This is the oil-tight, vented body of a worm reducer, 2,000 a year, with four G1/2 plugs: a 230x36 mm wheel turns about the datum axis and flings oil at a worm 130 mm above, square to it, which thrusts 9.1 kN either way. From the wheel's centre, the far side takes a 110x20 ball bearing from 50, a 0.5 shim, a 90x10 seal at 73 and a torque arm (180 h8 spigot, eight M12 on 215); the near side takes a cover at 70 (232 pilot, eight M8 on 250). Along the worm, a flange closes the front at 145 (80 pilot and bearing, six M8 on 96); the rear takes a 72 bearing ending at 129.75, 4 of shims, 2.5 circlip and 10 cap; M14 bolts meet the foot, 147.5 below, and the top on 200x120, or the back, 147.5 behind, 120 apart, 140 above and 100 below.

Three bearing seats must stay true to each other in one oil-tight body, so I cast it in iron, in sand round one core, and bore the seats in one clamping. The mould parts through the worm axis, with 1 to 2 degrees of draft. Roof, floor and front wall are 7 mm, the rear wall 12, bolting pads 15 to 16.

One 232 mm opening passes the wheel; the far side is solid with the body and carries its own bearing seat, seal bore and spigot. Its M12 holes are blind, with cast bosses behind them, so they stay clear of the oil.

Rearward thrust, about 10 kN with the front bearing's push, ends on the circlip groove, 75 mm across in a 72 mm bore. On the 320 mm² that the circlip touches that is 31 MPa, with 11 mm of iron behind it. The worm runs above the oil, so two cast trays lead thrown oil to its bearings and dam it there. A baffle with a 6 mm hole shields the breather. The milled outlines are broken by 0.5 mm for the hands that lift it.

The part in build123d (millimetres):

```python
"""Housing."""

from functools import cache
from math import pi
from build123d import *

CENTRES = 130
WHEEL_BEARING = (70, 110, 20)  # 6014
FRONT_BEARING = (50, 80, 20, 20, 15.5)  # 32010
REAR_BEARING = (30, 72, 20.75, 19, 14)  # 31306
OUTPUT_SEAL = (70, 90, 10)
CLIP_T = 2.5
CLIP_GROOVE_D = 75
CLIP_GROOVE_W = 2.65
WHEEL_SHIM, WORM_SHIM, SUPPORT_WASHER = (90, 110, 0.5), (56, 72, 1), (56, 72, 3)  # DIN 988
PORT_D = 20.955
PORT_SEAT_D = 29
PORT_SEAT = 6
PORT_DEPTH = 20
PLUG_L = 14
PLAY = 0.04
STOCK, DRAFT, POCKET_DRAFT, WALL = 3, 1, 2, 7
EDGE_BREAK = 0.5  # round the housing's milled faces, mounting holes and ports
BASE, TOP, REAR, FRONT, WIDTH = -147.5, 187.5, -147.5, 145, 155
END_WALL, ROOF, FLOOR = 139.5, 181.5, -141
FRAME_Z, SIDE_Z, POCKET_Z = 65, 70, 43
PAD_X, PAD_T, UPPER_LEG, LOWER_LEG = 74, 15, 119, -79
PANEL_X, POCKET_X, UPPER_POCKET, LOWER_POCKET = 66, 131.5, 107, -63
RIB_W, RIB_H, RIB_SLOPE, ROOF_RIB_PITCH, END_RIB_PITCH = 20, 2, 35, 43, 47
SLOT_W, SLOT_PITCH, SLOT_DEPTH, PANEL_SLOT_Y, END_SLOT_Y = 7, 11.5, 12, 171, 99
PANEL_SLOT_ENDS = (-39, -24, 22)
MOUNT_D, MOUNT_X, MOUNT_Z, REAR_MOUNT_Y = 16, 100, 60, (140, -100)
FRONT_BOSS_R, REAR_BOSS_R, CHAMBER_R, TUNNEL_X = 56, 46, 119, 102
OPENING_END, BORE_END = 38, 105
FRONT_CEILING = 80  # of the sump; it keeps the holes of the lower flange screws out of the oil
REAR_TRAY, FRONT_TRAY, TRAY_T, TRAY_FALL, BAFFLE_Y = (-70, 109), (84, 98), 9, 1, 152  # the trays lead thrown oil to the worm's bearings and dam it there
BREATHER_X, FILLER_AT = -91, (43, 156)
LEVEL_Y, DRAIN_Y, PORT_BOSS_R, VENT_D = 72, -119, 19, 6
PLATE_Z, RECESS_Z, FACE_Z, SPIGOT_Z = 80, 82, 89, 93
COVER_FLAT = 131.5
COVER_CORNER = 75
JOINT_R = 137.5
LOBE_R, SCALLOP_AT, SCALLOP_R, LOBE_WALL, LOBE_W = 124, 143, 33, 5, 26
SPIGOT_D, RECESS_R, RING_R, SEAL_BOSS_R = 180, 82, 98, 51
FACE_CIRCLE, FACE_THREAD, FACE_TAP, FACE_DRILL = 215, 12, 20, 26
COVER_CIRCLE, LOBES = 250, 8
SCREW = 8
SCREW_TAP = 15
OPENING_D = 232
BEARING_BOSS_R = 64
SHOULDER_Z, WHEEL_FLOAT, SEAL_Z, SEAL_STOP_D = 50, 0.1, 73, 86
SEAT_D, SEAT_Z = 110.02, SHOULDER_Z + WHEEL_BEARING[2] + WHEEL_SHIM[2] + WHEEL_FLOAT / 2  # 110 H7
LEAD_IN, COVER_PARTING = 1.5, 77
FLANGE_SCREWS = 6
FLANGE_CIRCLE = 96
REAR_SHOULDER = -109
REAR_CUP = REAR_SHOULDER - REAR_BEARING[2]
CLIP_X = REAR_CUP - WORM_SHIM[2] - SUPPORT_WASHER[2] - CLIP_T
UP = (Align.CENTER, Align.CENTER, Align.MIN)
WORM_AXIS = Plane((0, CENTRES, 0), x_dir=(0, 1, 0), z_dir=(1, 0, 0))
FAR_SIDE = Plane((0, 0, 0), x_dir=(0, 1, 0), z_dir=(0, 0, -1))
MILLED_SIDES = [Plane(place, z_dir=place) for place in (  # feet, top, rear, front, far side, its spigot
    (0, BASE, 0), (0, TOP, 0), (REAR, 0, 0), (FRONT, 0, 0), (0, 0, -FACE_Z), (0, 0, -SPIGOT_Z))]
PORT_SEATS = [Plane(mouth, z_dir=way).offset(-PORT_SEAT) for mouth, way in (  # breather, filler, level, drain
    ((BREATHER_X, TOP, 0), (0, 1, 0)), ((*FILLER_AT, SIDE_Z), (0, 0, 1)), ((REAR, LEVEL_Y, 0), (-1, 0, 0)), ((REAR, DRAIN_Y, 0), (-1, 0, 0)))]
FACE_HOLES = PolarLocations(FACE_CIRCLE / 2, LOBES).locations
COVER_HOLES = PolarLocations(COVER_CIRCLE / 2, LOBES, 180 / LOBES).locations
FLANGE_HOLES = PolarLocations(FLANGE_CIRCLE / 2, FLANGE_SCREWS, 180 / FLANGE_SCREWS).locations


def at_level(places, z):
    return [Pos(Z=z) * place for place in places]


def span(x0, x1, y0, y1, mode=Mode.ADD):
    """A rectangle between its edges, in the open sketch."""
    with Locations(((x0 + x1) / 2, (y0 + y1) / 2)):
        Rectangle(abs(x1 - x0), abs(y1 - y0), mode=mode)


def turned(*corners):
    """A body of revolution about z, from corners (radius, z) or (radius, z, fillet)."""
    with BuildPart() as body:
        with BuildSketch(Plane.XZ) as section:
            Polygon(*[corner[:2] for corner in corners], align=None)
            for corner in corners:
                if corner[2:]:
                    fillet(section.vertices().sort_by_distance(corner[:2])[0], corner[2])
        revolve(axis=Axis.Z)
    return body.part


def ring(bore, outside, z0, z1):
    return turned((bore / 2, z0), (outside / 2, z0), (outside / 2, z1), (bore / 2, z1))


def drafted(sketch, start, end, angle, radius=0):
    """A cast boss or pocket that narrows from z = start to z = end, where its edges are rounded."""
    with BuildPart() as body:
        for face in sketch.faces():
            prism = Solid.extrude(face, (0, 0, abs(end - start)))
            add(prism.draft(prism.faces().filter_by(Plane.XY, reverse=True), Plane.XY, angle))
        if radius:
            fillet(body.edges().group_by(Axis.Z)[-1], radius)
    return Pos(Z=start) * (body.part if end > start else body.part.mirror(Plane.XY))


def cover_outline():
    with BuildSketch() as outline:
        RegularPolygon(COVER_FLAT, LOBES, major_radius=False, rotation=180 / LOBES)
        fillet(outline.vertices(), COVER_CORNER)
    return outline


@cache
def side_face_casting():
    """The plate and its lobed mounting face with its spigot, ribs and seal boss: on the cover, and on the housing's far side."""
    face, spigot = FACE_Z + STOCK, SPIGOT_Z + STOCK
    with BuildSketch() as lobes:
        Circle(LOBE_R)
        with PolarLocations(SCALLOP_AT, LOBES, 180 / LOBES):
            Circle(SCALLOP_R, mode=Mode.SUBTRACT)
        fillet(lobes.vertices().filter_by(lambda v: abs(v.Y) > 1), 3)
    with BuildSketch() as pockets:
        Circle(LOBE_R - LOBE_WALL)
        Circle(RING_R, mode=Mode.SUBTRACT)
        with PolarLocations(SCALLOP_AT, LOBES, 180 / LOBES):
            Circle(SCALLOP_R + LOBE_WALL, mode=Mode.SUBTRACT)
        with Locations(FACE_HOLES):
            Rectangle(2 * LOBE_W, LOBE_W, mode=Mode.SUBTRACT)
        fillet(pockets.vertices(), 2.5)
    with BuildSketch() as ribs:
        with PolarLocations((SEAL_BOSS_R + RECESS_R) / 2, 6):
            Rectangle(RECESS_R - SEAL_BOSS_R + 6, 6)
    with BuildPart() as side:
        add(drafted(cover_outline(), COVER_PARTING, PLATE_Z, DRAFT, 1))
        add(drafted(lobes, PLATE_Z, face, POCKET_DRAFT))
        fillet(side.faces().filter_by(Plane.XY).sort_by(Axis.Z)[1].inner_wires()[0].edges(), 2)
        add(drafted(pockets, face, PLATE_Z, POCKET_DRAFT, 2), mode=Mode.SUBTRACT)
        add(turned((0, face), (SPIGOT_D / 2 + 2 * STOCK, face), (SPIGOT_D / 2 + 1, spigot), (0, spigot)))
        add(turned((0, face), (SEAL_BOSS_R, face), (SEAL_BOSS_R + 0.5, RECESS_Z, 2), (RECESS_R - 0.5, RECESS_Z, 2), (RECESS_R, spigot), (0, spigot)), mode=Mode.SUBTRACT)
        add(drafted(ribs, RECESS_Z - 1, RECESS_Z + 3.5, 5, 1.5))
    return side.part


def face_bosses(length):
    """They keep the tapped holes of a side face out of the oil."""
    with BuildSketch() as bosses:
        with Locations(FACE_HOLES):
            SlotCenterPoint((length / 2, 0), (0, 0), 2 * FACE_THREAD - 3)
    return drafted(bosses, COVER_PARTING, FACE_Z - FACE_DRILL - WALL - 1, POCKET_DRAFT, 4)


def side_face_cuts():
    """What is cut from either side: mounting face, spigot, seal bore, bearing seat and the tapped holes."""
    seat, seal, spigot, beyond = SEAT_D / 2, OUTPUT_SEAL[1] / 2, (SPIGOT_D - PLAY) / 2, SPIGOT_Z + 2 * STOCK
    with BuildPart() as cuts:
        add(turned((0, POCKET_Z), (seat, POCKET_Z), (seat, SEAT_Z), (SEAL_STOP_D / 2, SEAT_Z), (SEAL_STOP_D / 2, SEAL_Z), (seal, SEAL_Z),
                   (seal, FACE_Z - LEAD_IN), (seal + LEAD_IN, FACE_Z), (BEARING_BOSS_R, FACE_Z), (BEARING_BOSS_R, SPIGOT_Z),
                   (spigot, SPIGOT_Z), (spigot, FACE_Z), (JOINT_R, FACE_Z), (JOINT_R, beyond), (0, beyond)))
        with Locations(at_level(FACE_HOLES, FACE_Z - FACE_TAP)):
            Cylinder(FACE_THREAD / 2, FACE_TAP, align=UP)
    return cuts.part


@cache
def housing_casting():
    """The housing's outside as cast, parted through the worm axis."""
    with BuildSketch() as pads:
        for way, end, foot in ((-1, STOCK - REAR, STOCK - REAR), (1, FRONT + STOCK, FRONT)):
            span(way * PAD_X, way * (end + 1), UPPER_LEG, TOP + STOCK + 1)
            span(way * PAD_X, way * (foot + 1), BASE - STOCK - 1, LOWER_LEG)
        Circle(JOINT_R + 4, mode=Mode.SUBTRACT)
        fillet(pads.vertices(), 3)
    with BuildSketch() as frame:
        span(-END_WALL, END_WALL, FLOOR, ROOF)
        add(pads.sketch)
        fillet(frame.vertices().filter_by(lambda v: abs(v.X) < END_WALL + 1 and FLOOR - 1 < v.Y < ROOF + 1), 3)
        with Locations((0, ROOF)), GridLocations(ROOF_RIB_PITCH, 0, 3, 1):
            Trapezoid(RIB_W, RIB_H, RIB_SLOPE, align=(Align.CENTER, Align.MIN))
        with PolarLocations(END_WALL, 2), GridLocations(0, END_RIB_PITCH, 1, 3):
            Trapezoid(RIB_W, RIB_H, RIB_SLOPE, rotation=-90, align=(Align.CENTER, Align.MIN))
    with BuildSketch() as panel:
        span(-PAD_X - 5, PAD_X + 5, CENTRES, TOP)
        span(-PAD_X - 5, PAD_X + 5, BASE, BASE + PAD_T + 2)
        add(frame.sketch, mode=Mode.INTERSECT)
    with BuildSketch() as spine:
        span(-PAD_X - 5, PAD_X + 5, CENTRES, ROOF + RIB_H)
    with BuildSketch() as pockets:
        span(PANEL_X, POCKET_X, UPPER_POCKET, TOP - PAD_T)
        span(PANEL_X, POCKET_X, BASE + PAD_T, LOWER_POCKET)
        mirror(about=Plane.YZ)
        Rectangle(2 * COVER_FLAT + 1, 2 * COVER_FLAT + 1, rotation=45, mode=Mode.SUBTRACT)
        fillet(pockets.vertices(), 4.5)
    with BuildSketch() as panel_slots:
        for k, end in enumerate(PANEL_SLOT_ENDS):
            y = PANEL_SLOT_Y - k * SLOT_PITCH
            span(-PAD_X + 1, end, y - SLOT_W / 2, y + SLOT_W / 2)
        under = PANEL_SLOT_Y - 3 * SLOT_PITCH + SLOT_W / 2
        Polygon((1 - PAD_X, UPPER_LEG + 3), (-55, UPPER_POCKET), (55, UPPER_POCKET), (PAD_X - 1, UPPER_LEG + 3),
                (PAD_X - 1, under - 5), (45, under - 5), (28, under), (1 - PAD_X, under), align=None)
        fillet(panel_slots.vertices(), 2.5)
    with BuildSketch() as end_slots:
        for k in range(3):
            y = END_SLOT_Y - k * SLOT_PITCH
            span(1 - POCKET_X, POCKET_X - 1, y - SLOT_W / 2, y + SLOT_W / 2)
        Rectangle(2 * COVER_FLAT + 2, 2 * COVER_FLAT + 2, rotation=45, mode=Mode.SUBTRACT)
        fillet(end_slots.vertices(), 2.5)
    with BuildPart() as bosses:
        add(drafted(cover_outline(), SIDE_Z - SLOT_DEPTH, SIDE_Z + STOCK, DRAFT))
        with Locations(PORT_SEATS[2].offset(PORT_SEAT + STOCK)):  # for the level plug
            add(turned((0, 0.5), (PORT_BOSS_R, -0.5), (PORT_BOSS_R, -PAD_T), (0, -PAD_T)))
        with Locations(WORM_AXIS):  # for the worm's bearings
            add(turned((0, TUNNEL_X - 14), (POCKET_Z - 3, TUNNEL_X - 14), (FRONT_BOSS_R, TUNNEL_X + 10), (FRONT_BOSS_R, FRONT + STOCK - 1), (0, FRONT + STOCK + 0.5)))
            add(turned((0, REAR - STOCK - 0.5), (REAR_BOSS_R, REAR - STOCK + 1), (REAR_BOSS_R, 1.5 - END_WALL, 6), (REAR_BOSS_R + 8, 1.5 - END_WALL), (0, 4 - END_WALL)))
        with Locations(FAR_SIDE):  # the far side repeats the cover's outside
            add(drafted(cover_outline(), COVER_PARTING, SIDE_Z - SLOT_DEPTH, -DRAFT))
            add(side_face_casting())
    with BuildPart() as casting:
        add(drafted(frame, 0, FRAME_Z, DRAFT))
        add(drafted(panel, 0, SIDE_Z, DRAFT))
        add(drafted(spine, 0, RIB_W / 2 + 2, DRAFT, 10))
        add(drafted(pads, 0, WIDTH / 2, DRAFT, 1))
        add(drafted(pockets, WIDTH / 2, POCKET_Z, POCKET_DRAFT, 3), mode=Mode.SUBTRACT)
        add(drafted(panel_slots, SIDE_Z, SIDE_Z - SLOT_DEPTH, POCKET_DRAFT, 1.5), mode=Mode.SUBTRACT)
        add(drafted(end_slots, FRAME_Z, FRAME_Z - SLOT_DEPTH, POCKET_DRAFT, 1.5), mode=Mode.SUBTRACT)
        mirror(about=Plane.XY)
        add(bosses.part)
    return casting.part


@cache
def housing_room(prints=5):
    """The cored oil room, with its four openings running on outward by the length of the core prints."""
    inner, mouth = END_WALL - WALL, OPENING_D / 2 - STOCK
    seat, seal = WHEEL_BEARING[1] / 2 - STOCK, SEAL_STOP_D / 2 - STOCK + 1
    front, rear, back = FRONT_BEARING[1] / 2 - STOCK, REAR_BEARING[1] / 2 - STOCK, PLATE_Z - WALL
    drain, ceiling, window = REAR + PORT_SEAT + PLUG_L, CENTRES - REAR_BOSS_R - 1, -TUNNEL_X - 10
    (front_x, front_y), (rear_x, rear_y) = FRONT_TRAY, REAR_TRAY
    with BuildSketch() as sump:
        Polygon((drain, FLOOR + WALL), (inner, FLOOR + WALL), (inner, FRONT_CEILING),
                (TUNNEL_X, FRONT_CEILING), (front_x, front_y - TRAY_T), FRONT_TRAY, (TUNNEL_X, front_y - TRAY_FALL),
                (TUNNEL_X, ROOF - WALL), (-PAD_X, ROOF - WALL), (-PAD_X, BAFFLE_Y), (window, BAFFLE_Y),
                (window, rear_y - TRAY_FALL), REAR_TRAY, (rear_x, rear_y - TRAY_T), (-TUNNEL_X, ceiling), (drain, ceiling), align=None)
        fillet(sump.vertices(), 4)
    with BuildSketch() as tunnel:
        span(WALL - PANEL_X, PANEL_X - WALL, FLOOR + WALL, ROOF - WALL)
        fillet(tunnel.vertices(), 8)
    with BuildPart() as room:
        add(drafted(sump, 0, POCKET_Z - WALL + 0.5, DRAFT, 3))
        add(drafted(tunnel, 0, SIDE_Z - SLOT_DEPTH - WALL, POCKET_DRAFT, 4))
        mirror(about=Plane.XY)
        with Locations(at_level(COVER_HOLES, POCKET_Z - 3)):
            Cone(10, 11, 14, align=UP, mode=Mode.SUBTRACT)
        add(turned((0, -SPIGOT_Z - prints), (seal - 1 - prints / 30, -SPIGOT_Z - prints), (seal, STOCK - SEAT_Z), (seat - 0.5, STOCK - SEAT_Z, 3), (seat, -SHOULDER_Z),
                   (BEARING_BOSS_R, -SHOULDER_Z), (BEARING_BOSS_R + 1, -back, 4), (CHAMBER_R - 1, -back, 4),
                   (CHAMBER_R + 1, 0), (CHAMBER_R - 0.5, POCKET_Z - 5), (mouth, POCKET_Z), (mouth - 1 - prints / 30, SIDE_Z + prints), (0, SIDE_Z + prints)))
        add(FAR_SIDE * face_bosses(FACE_THREAD), mode=Mode.SUBTRACT)
        with Locations(WORM_AXIS):
            add(turned((0, REAR - prints - 2), (rear, REAR - prints), (rear, -BORE_END - STOCK), (0, -BORE_END - STOCK)))
            add(turned((0, TUNNEL_X - 10), (rear - 1, TUNNEL_X - 10), (rear - 1, BORE_END + STOCK), (front, BORE_END + STOCK), (front, FRONT + prints), (0, FRONT + prints + 2)))
    return room.part


def milled_outlines(housing, side):
    """The edges that a hand meets on that side: the outlines of its milled faces, without the sunk seal boss."""
    faces = housing.faces().filter_by(side).filter_by(lambda face: side.contains(face.center(), 0.01))
    return [face.outer_wire() for face in faces if face.outer_wire().length > pi * SEAT_D]


front, rear, opening = FRONT_BEARING[1] / 2, REAR_BEARING[1] / 2, OPENING_D / 2
with BuildPart() as bores:
    with Locations(FAR_SIDE):
        add(side_face_cuts())
        add(turned((0, SHOULDER_Z - 1), (SEAT_D / 2 + LEAD_IN + 1, SHOULDER_Z - 1), (SEAT_D / 2, SHOULDER_Z + LEAD_IN), (0, SHOULDER_Z + LEAD_IN)))
    add(turned((0, OPENING_END), (opening, OPENING_END), (opening, SIDE_Z - LEAD_IN), (opening + LEAD_IN, SIDE_Z), (JOINT_R, SIDE_Z), (JOINT_R, PLATE_Z), (0, PLATE_Z)))
    with Locations(WORM_AXIS):
        add(turned((0, BORE_END), (front, BORE_END), (front, FRONT - 1), (front + 1, FRONT), (0, FRONT)))
        add(turned((0, REAR), (rear + LEAD_IN, REAR), (rear, REAR + LEAD_IN), (rear, -BORE_END), (0, -BORE_END)))
        add(ring(0, CLIP_GROOVE_D, CLIP_X, CLIP_X + CLIP_GROOVE_W))
mounts = [Plane((x, y, z), z_dir=(0, y, 0)) for x in (-MOUNT_X, MOUNT_X) for y in (BASE, TOP) for z in (-MOUNT_Z, MOUNT_Z)]
mounts += [Plane((REAR, y, z), z_dir=(-1, 0, 0)) for y in REAR_MOUNT_Y for z in (-MOUNT_Z, MOUNT_Z)]
with BuildPart() as housing:
    add(housing_casting())
    add(housing_room(), mode=Mode.SUBTRACT)
    with BuildSketch():  # machined pads; the front of the front foot stays as cast
        span(REAR, FRONT, BASE, TOP)
        span(0, FRONT + STOCK, BASE, 0)
    extrude(amount=WIDTH, both=True, mode=Mode.INTERSECT)
    add(bores.part, mode=Mode.SUBTRACT)
    with Locations(at_level(COVER_HOLES, SIDE_Z) + [WORM_AXIS.location * place for place in at_level(FLANGE_HOLES, FRONT)]):
        Hole(SCREW / 2, SCREW_TAP)
    with Locations(mounts):
        CounterSinkHole(MOUNT_D / 2, MOUNT_D / 2 + EDGE_BREAK, PAD_T + 5, 90)
    with Locations([seat.offset(PORT_SEAT) for seat in PORT_SEATS]):
        CounterBoreHole(PORT_D / 2, PORT_SEAT_D / 2, PORT_SEAT, PORT_SEAT + PORT_DEPTH)
        add(turned((0, 0), (PORT_SEAT_D / 2 + EDGE_BREAK, 0), (PORT_SEAT_D / 2 + EDGE_BREAK - 1, -1), (0, -1)), mode=Mode.SUBTRACT)
    with Locations(PORT_SEATS[0]):
        Hole(VENT_D / 2, TOP - BAFFLE_Y)
    for kind in (GeomType.LINE, GeomType.CIRCLE):  # the chamfer runs on round the small corners
        edges = [edge for side in MILLED_SIDES for outline in milled_outlines(housing, side) for edge in outline.edges().filter_by(kind)]
        chamfer([edge for edge in edges if edge.length > WALL], EDGE_BREAK)

result = housing.part
```
